Close the inner end of a prosthetic knee's axle bore against rain, sweat and dust.

Take the flat side of the knee frame as datum. The bore in it holds a 16 mm needle bearing, and the 12 mm axle turns in that and ends 0.2 mm below the face. The face is flat to 17 mm from the bore's centre. It has three M2.5 threads, 6.5 mm deep, on a 14 mm radius, 120° apart with one at the top; the screws are socket heads, 8 mm long, with heads 4.5 mm across. A soft outer cover passes over the area, so stay within 9 mm of the face. The part carries no load beyond a knock through that cover. 500 a year.

Nothing here needs strength, but the joint to the frame has to be tight. The cap is therefore a shallow hat with a broad flat flange, 33 mm across and 2.5 mm thick, set in a bead of sealant. Its hollow is 20 mm across, so the sealing land is 6.5 mm wide and takes in the screws.

With 2.5 mm under the heads, the 8 mm screws reach 5.5 mm into their threads. The crown is 22.4 mm across, and it stands 5.7 mm high with 1.2 mm walls. The hollow is 4.5 mm deep. The screw heads on their 14 mm radius clear the crown by 0.55 mm. A crown 1 mm wider would leave them only 0.05 mm, and sintering can stray by 0.2 mm, so they could bite into it.

It is sintered in PA12 and dyed. That needs no mould at 500 a year, and the nylon does not corrode against the aluminium frame.

The model, in build123d:

```python
"""Blind cap. The frame's face is z = 0, with z pointing away from it; x points up, to the top screw."""

import math
from collections import namedtuple
from build123d import *

def sin(degrees):
    return math.sin(math.radians(degrees))


def cos(degrees):
    return math.cos(math.radians(degrees))


def tan(degrees):
    return math.tan(math.radians(degrees))


Drilling = namedtuple("Drilling", "at along d depth tap tap_depth sink point cone", defaults=(0, 0, 0, 118, 90))
CAP_D = 33
CAP_FLANGE = 2.5
CAP_CROWN = 22.4  # clears the screw heads by 0.55
CAP_H = 5.7
CAP_ROOM = (20, 4.5)
CAP_SCREW_R = 14
CAP_SCREW_ANGLES = (90, 210, 330)


def outline(corners):
    """A face through the corners, with their arcs and fillets."""
    corners = [(*c, 0, 0)[:4] for c in corners]
    with BuildSketch() as sketch:
        with BuildLine():
            for a, b in zip(corners[-1:] + corners, corners):
                if b[3]:
                    RadiusArc(a[:2], b[:2], b[3])
                else:
                    Line(a[:2], b[:2])
        make_face()
        for u, v, radius, _ in corners:
            if radius:
                fillet(sketch.vertices().sort_by_distance((u, v, 0))[0], radius)
    return sketch.sketch


def turn(profile):
    revolve(Plane.XZ * outline(profile), Axis.Z)


def facing(at, way):
    """A place whose z points the given way."""
    return Plane(at, z_dir=way, x_dir=(0, 0, 1) if abs(Vector(way).normalized().Z) < 0.9 else (1, 0, 0)).location


def drill(holes):
    """Drilled holes with their points, threads (at the major diameter) and countersinks."""
    for hole in holes:
        r, mouth = hole.d / 2, max(hole.tap, hole.d) / 2
        profile = [(0, 0), (hole.sink / 2, 0), (mouth, (hole.sink / 2 - mouth) / tan(hole.cone / 2))] if hole.sink else [(0, 0), (mouth, 0)]
        profile += [(mouth, hole.tap_depth), (r, hole.tap_depth)] if hole.tap else []
        profile += [(r, hole.depth), (0, hole.depth + r / tan(hole.point / 2))]
        add(facing(hole.at, hole.along) * Solid.revolve((Plane.XZ * outline(profile)).face(), 360, Axis.Z), mode=Mode.SUBTRACT)


CAP_SCREWS = [(CAP_SCREW_R * cos(a), CAP_SCREW_R * sin(a)) for a in CAP_SCREW_ANGLES]

with BuildPart() as cap:
    turn(((0, CAP_ROOM[1]), (CAP_ROOM[0] / 2, CAP_ROOM[1]), (CAP_ROOM[0] / 2, 0), (CAP_D / 2, 0), (CAP_D / 2, CAP_FLANGE, 0.8), (CAP_CROWN / 2, CAP_FLANGE), (CAP_CROWN / 2, CAP_H, 1), (0, CAP_H)))
    drill(Drilling((z, x, CAP_FLANGE), (0, 0, -1), 2.8, CAP_FLANGE + 1) for x, z in CAP_SCREWS)

result = cap.part
```
